- Turns a drive through 90° at the centre of a robot's wrist, while another shaft passes through its middle.
- All distances run back along its axis from the point where the two gear axes cross.
- Mating gear: 22 straight bevel teeth, module 3, 9 wide, ratio 1:1.
- Outer bearings, 45 bore × 16 wide, at 130–146 and 221–237.
- Inner shaft's bearings: 32 outside × 9 wide at 121–130, and 35 outside × 11 wide at 38–49.
- Drive comes from a tube with an external involute spline, 27 teeth, module 1, pressure angle 25°, which slides in from the rear and ends at 195.
- Torque 51 N m at peak, both directions, up to 2,300 rpm, in grease.
- Yearly need: 1,500.

The bearings, the spline and the teeth all have to run true to each other, so I make gear and hollow shaft in one piece, about 212 mm long. It is turned from 16MnCr5. The spline is broached and the teeth are milled with a ball cutter, then the piece is case-hardened. After that all four bearing seats are ground, the two outside and the two in the bore, as hardening moves them by more than their 0.01 mm of interference.

At the teeth's mean radius of 29.8 mm, 51 N m gives 1,710 N. That bends a tooth to about 200 MPa, which suits a hardened case on a tough core. The teeth are stubbed to 0.8 of the module.

Outside, the 45 mm seat runs up to a 52 mm shoulder that locates the front bearing. Inside, the bore steps from the spline through 30 mm to the 32 and 35 mm bearing seats. The spline is 43 mm long, and about 8 mm of wall remains round it.

The part in build123d (millimetres):

```python
"""J5 driving mitre."""

from math import acos, copysign, cos, degrees, pi, radians, sin, sqrt, tan
from typing import NamedTuple
from build123d import *

ARM = 1075
FOREARM = 1280
DRAFT = 1  # degrees, on patterns and in core boxes
LEAN = tan(radians(DRAFT))
SNUG = 0.01  # interference of ball bearings and keyed gears


def polar(r, angle, centre=(0, 0)):
    return centre[0] + r * cos(radians(angle)), centre[1] + r * sin(radians(angle))


def ring(d, count, first=0, centre=(0, 0)):
    return [polar(d / 2, first + 360 * k / count, centre) for k in range(count)]


class Reducer(NamedTuple):
    """A two-stage cycloidal reducer along z: the case's flange sits on z = 0, the output face lies at length."""
    flange: float
    thick: float
    barrel: float
    pilot: float
    length: float
    carrier: float
    bore: float
    case_circle: float
    case_screw: int
    case_count: int
    out_circle: float
    out_screw: int
    out_count: int  # in each of three groups
    out_step: float
    crank_r: float
    gear_w: float
    sun_teeth: int
    crank_teeth: int
    pins: int

    @property
    def ratio(self):
        return 1 + self.pins * self.crank_teeth // self.sun_teeth

    @property
    def gear_d(self):
        return 2 * self.crank_r * self.crank_teeth / (self.sun_teeth + self.crank_teeth)

    @property
    def case_points(self):
        return ring(self.case_circle, self.case_count, 180 / self.case_count)

    @property
    def out_points(self):
        return [polar(self.out_circle / 2, group + self.out_step * (k - (self.out_count - 1) / 2)) for group in (60, 180, 300) for k in range(self.out_count)]

    @property
    def gear_back(self):
        return -self.pilot - 2 - self.gear_w

    def level(self, share):
        return round(share * (self.length + self.pilot)) - self.pilot


RV4 = Reducer(215, 40, 178, 22, 47, 162, 44, 197, 8, 12, 140, 8, 7, 12.5, 56, 10, 40, 30, 72)


class Gear(NamedTuple):
    module: float
    teeth: int
    width: float

    @property
    def d(self):
        return self.module * self.teeth

    @property
    def tip(self):
        return self.d / 2 + self.module


class Splined(NamedTuple):
    """An involute spline. On the shaft, a neck before the shoulder lets the hob run out."""
    module: float
    teeth: int
    run_out: float

    @property
    def tip(self):
        return self.module * (self.teeth + 2)

    @property
    def root(self):
        return self.module * (self.teeth - 2.5)

    @property
    def bore(self):
        return self.module * (self.teeth - 1.6)

    def neck(self, end, shoulder):
        """Diameter, from, to."""
        return self.root - 0.05, *sorted((shoulder, shoulder + copysign(self.run_out, end - shoulder)))

    def span(self, end, shoulder):
        return sorted((end, shoulder + copysign(self.run_out - NECK_R, end - shoulder)))


SPLINE, TUBE_SPLINE = Splined(0.5, 27, 8), Splined(1, 27, 12)
SPLINE_ANGLE, SPLINE_PLAY, NECK_R = 25, 0.03, 1
LARGE_MITRE, SMALL_MITRE = Gear(3, 22, 9), Gear(3, 15, 9)
BACKLASH, STUB = 0.12, 0.8  # the mitres have stub teeth
FOREARM_END = 993
WRIST_BACK = FOREARM_END + RV4.length - FOREARM
NECK_BEARINGS = (WRIST_BACK + 3, -146)
X, Y, Z = Vector(1, 0, 0), Vector(0, 1, 0), Vector(0, 0, 1)


def outline(points, plane=Plane.XY):
    """A sketch through points (u, v), or (u, v, radius) at a rounded corner."""
    with BuildSketch(plane) as sketch:
        Polygon(*[p[:2] for p in points], align=None)
        for u, v, radius in (p for p in points if len(p) == 3):
            fillet(sketch.vertices().sort_by_distance((u, v, 0))[0], radius)
    return sketch.sketch


def across(axis, at):
    """The sketch plane across an axis: (y, z) for x, (x, z) for y, (x, y) for z."""
    return {"x": Plane.YZ.offset(at), "y": Plane.XZ.offset(-at), "z": Plane.XY.offset(at)}[axis]


def prism(axis, points, start, end, edge=0, taper=0, mode=Mode.ADD, parting=None):
    """With a parting plane it has draft both ways from there: on its sides if it stands along the pull, else on its two ends."""
    way = {"x": X, "y": Y, "z": Z}[axis]
    upright = parting is not None and abs(parting.z_dir.dot(way)) > 0.9
    level = min(max(parting.origin.dot(way), start), end) if upright else start
    with BuildPart() as solid:
        section = outline(points, across(axis, level)).face()
        for length in {start - level, end - level} - {0}:
            extrude(section if section.normal_at().dot(way) * length > 0 else -section, abs(length), taper=taper or DRAFT * upright)
        if parting is not None and not upright:
            side, middle, reach = Plane(parting.z_dir * parting.origin.dot(parting.z_dir), way, way.cross(parting.z_dir)), (start + end) / 2, (end - start) / 2 / LEAN
            extrude(outline([(start, 0), (middle, -reach), (end, 0), (middle, reach)], side), ARM, both=True, mode=Mode.INTERSECT)
        if edge:
            ends = [f.edges() for f in solid.faces() if abs(f.normal_at().dot(way)) > 0.99]
            fillet([e for e in solid.edges() if sum(e in rim for rim in ends) == 1], edge)
    add(solid.part, mode=mode)


def spin(profile, plane=Plane.XY, mode=Mode.ADD):
    """Revolves (r, z) about the plane's normal."""
    revolve(outline(profile, Plane(plane.origin, plane.x_dir, -plane.y_dir)), Axis(plane.origin, plane.z_dir), mode=mode)


def stepped(steps, lead=0.5, inside=False):
    """The (r, z) line of a shaft or bore from steps (diameter, from, to), with a lead-in on each edge that stands out."""
    way, line = -1 if inside else 1, []
    for k, (d, start, end) in enumerate(steps):
        r = d / 2
        first = d and (k == 0 or way * (d - steps[k - 1][0]) > 4 * lead)
        last = d and (k == len(steps) - 1 or way * (d - steps[k + 1][0]) > 4 * lead)
        line += [(r - way * lead, start), (r, start + lead)] if first else [(r, start)]
        line += [(r, end - lead), (r - way * lead, end)] if last else [(r, end)]
    return line


def half_tooth(r, pitch_r, module, angle=20, backlash=BACKLASH):
    """Half the angle that an involute tooth takes at radius r."""
    involute = lambda a: tan(a) - a
    base = pitch_r * cos(radians(angle))
    return (pi * module / 2 - backlash) / (2 * pitch_r) + involute(radians(angle)) - involute(acos(min(1, base / r)))


def spline_section(spline, hub):
    """The outline of a hub's hole or of a shaft; a tooth of the shaft stands on +x."""
    pitch_r = spline.module * spline.teeth / 2
    radii = (spline.bore / 2 - 0.05 if hub else spline.root / 2, pitch_r, spline.tip / 2 + 0.07)
    flank = [(r, degrees(half_tooth(r, pitch_r, spline.module, SPLINE_ANGLE, 0 if hub else SPLINE_PLAY))) for r in radii]
    return [polar(r, 360 * k / spline.teeth + side * half) for k in range(spline.teeth) for side in (-1, 1) for r, half in flank[::-side]]


def spline_bore(spline, start, end):
    prism("z", spline_section(spline, True), start, end, mode=Mode.SUBTRACT)


def on_cone(gear, share, height, side=0):
    """A point of a mitre gear whose apex is the origin: share of the way to the heel, and at the heel height above the pitch cone."""
    return Vector(gear.d / 2 + height / sqrt(2), side, -gear.d / 2 + height / sqrt(2)) * share


def mitre_toe(gear):
    return 1 - gear.width / (gear.d / sqrt(2))


def mitre_flank(gear):
    """(height, half width) of a tooth gap at the heel, from root to above the tip."""
    r = gear.d / sqrt(2)
    gaps = [(r + h * gear.module, pi * gear.module / (2 * r) - half_tooth(r + h * gear.module, r, gear.module)) for h in (-1, -0.5, 0, 0.5, STUB + 0.15)]
    return [(q * cos(a) - r, q * sin(a) + 0.04) for q, a in gaps]


def mitre_rim(gear):
    """(r, z) of the blank from the back cone over the tips to the toe."""
    m, toe = gear.module, mitre_toe(gear)
    heel_root, heel_tip, toe_tip = on_cone(gear, 1, -1.6 * m), on_cone(gear, 1, STUB * m), on_cone(gear, toe, STUB * m)
    return [(round(p.X, 2), round(p.Z, 2)) for p in (heel_root, heel_tip, toe_tip)]


def mitre_teeth(gear):
    """Cuts the gaps of straight teeth; a tooth stands on +x."""
    flank = mitre_flank(gear)
    section = flank + [(h, -w) for h, w in flank[::-1]]
    toe, heel = ([on_cone(gear, share, h, w) for h, w in section] for share in (0.6, 1.05))
    sides = [(toe[k - 1], toe[k], heel[k], heel[k - 1]) for k in range(len(section))]
    gap = Solid(Shell([Face(Wire.make_polygon(points)) for points in (toe, heel, *sides)]))
    add([Rot(0, 0, (k + 0.5) * 360 / gear.teeth) * gap for k in range(gear.teeth)], mode=Mode.SUBTRACT)


SMALL_HUB, LARGE_HUB, MITRE_FACE = -38, -50, {SMALL_MITRE: -18, LARGE_MITRE: -29}
STUB_BEARING = -130  # from the wrist centre


class Mitre(NamedTuple):
    """A mitre gear below its apex: steps of its hub, up to the back cone, and of its bore."""
    gear: Gear
    hub: list
    bore: list
    spline: Splined = SPLINE

    @property
    def outside(self):
        rim = mitre_rim(self.gear)
        *steps, (d, start) = self.hub
        return stepped([*steps, (d, start, rim[0][1])])[:-2] + [(d / 2, rim[0][1]), *rim]

    @property
    def inside(self):
        (r, z), floor = mitre_rim(self.gear)[-1], MITRE_FACE[self.gear]
        line = stepped(self.bore, inside=True)
        if self.bore[1:]:  # the relief behind the spline ends in a flat drill's floor
            line[2:4] = [(self.bore[0][0] / 2, self.bore[0][2])]
        return line + [(round(r - 0.4 - (z - floor), 2), floor), (r - 0.4, z)]


MITRES = {"small": Mitre(SMALL_MITRE, [(23, SMALL_HUB, SMALL_HUB + 2), (27, SMALL_HUB + 2)], [(SPLINE.bore, SMALL_HUB, MITRE_FACE[SMALL_MITRE])]),
          "driven": Mitre(LARGE_MITRE, [(30, LARGE_HUB)], [(SPLINE.bore, LARGE_HUB, MITRE_FACE[LARGE_MITRE])]),
          "driving": Mitre(LARGE_MITRE, [(45 + SNUG, NECK_BEARINGS[0], NECK_BEARINGS[1] + 16), (52, NECK_BEARINGS[1] + 16)],
                           [(TUBE_SPLINE.bore, NECK_BEARINGS[0], -194), (30, -194, STUB_BEARING), (32 - SNUG, STUB_BEARING, STUB_BEARING + 9), (33, STUB_BEARING + 9, SMALL_HUB - 11),
                            (35 - SNUG, SMALL_HUB - 11, MITRE_FACE[LARGE_MITRE])], TUBE_SPLINE)}
mitre = MITRES["driving"]

with BuildPart() as wheel:
    spin(mitre.outside + mitre.inside[::-1])
    mitre_teeth(mitre.gear)
    spline_bore(mitre.spline, *mitre.bore[0][1:])

result = wheel.part
```
